- Carries a sonar's clamp ahead of the round pod under a robot's hull.
- Datum: the pod's axis and flat underside; -y is forward.
- Pod: 72 mm across, four M4 threads, 8.5 deep, at (±9, ±29.5).
- Clamp: two M4 threads at (±9, -43), screwed from above. The sonar's axis runs along y, 49 mm below the pod.
- The clamp is 30 mm wide; up to 40 mm is free.
- Behind the pod, room to y = +45.
- Weight of sonar, clamp and float: 1.15 kg.
- Worst load: the robot drives the sonar's nose into an obstacle with 220 N along y.
- Sewage and grit, 5 m deep.
- 100 a year.

The pod is flat above it and the clamp can be flat below it, so a flat plate between them is enough. It is laser-cut from 4.76 mm 6061, tumbled and anodised, with no machining.

The plate is 30 mm wide, like the clamp, and 90.5 long, from 9 mm behind the pod's rear screws to 9 mm ahead of the clamp's. The clamp's screw heads lie on top, about 4 mm clear of the pod's side, where a key reaches them. All holes are 4.5 mm.

The nose blow sets the thickness. The force acts about 46.6 mm below the plate's middle, so it bends the plate with 220 × 46.6 = 10,250 N mm. Across a pair of holes 21 mm of width remain, a section modulus of 21 × 4.76² / 6 = 79 mm³. That gives 129 MPa, less than half of what 6061-T6 bears before it yields. The weight of 11 N hardly counts.

The part in CadQuery (millimetres):

```python
"""Sonar hanger.

x = y = 0 on the pod's axis; z = 0 on the plate's underside, so the pod's underside lies at z = 4.76.
DOME_Y (the pod's axis) and COLLAR_Y (the clamp) count from the robot's middle.
"""

import cadquery as cq

CLEAR = {1.6: 1.8, 2: 2.4, 2.5: 2.9, 3: 3.4, 4: 4.5, 5: 5.5}  # ISO 273, medium
DOME_Y = -104
HANGER_W, HANGER_T, HANGER_END = 30, 4.76, 9
HANGER_SCREW_X, HANGER_SCREW_Y = 9, 29.5
COLLAR_Y = -147
SIDES = (-1, 1)  # the robot's right, its left
HANGER_SCREWS = [(a * HANGER_SCREW_X, b * HANGER_SCREW_Y) for a in (-1, 1) for b in (-1, 1)]
COLLAR_SCREWS = [(side * HANGER_SCREW_X, COLLAR_Y - DOME_Y) for side in SIDES]

HANGER_L = HANGER_SCREW_Y + DOME_Y - COLLAR_Y + 2 * HANGER_END

hanger = (
    cq.Workplane("XY")
    .center(0, HANGER_SCREW_Y + HANGER_END - HANGER_L / 2)
    .rect(HANGER_W, HANGER_L)
    .extrude(HANGER_T)
    .edges("|Z")
    .fillet(4)
)
hanger = hanger.cut(
    cq.Workplane("XY")
    .pushPoints(HANGER_SCREWS + COLLAR_SCREWS)
    .circle(CLEAR[4] / 2)
    .extrude(HANGER_T)
)

result = hanger
```
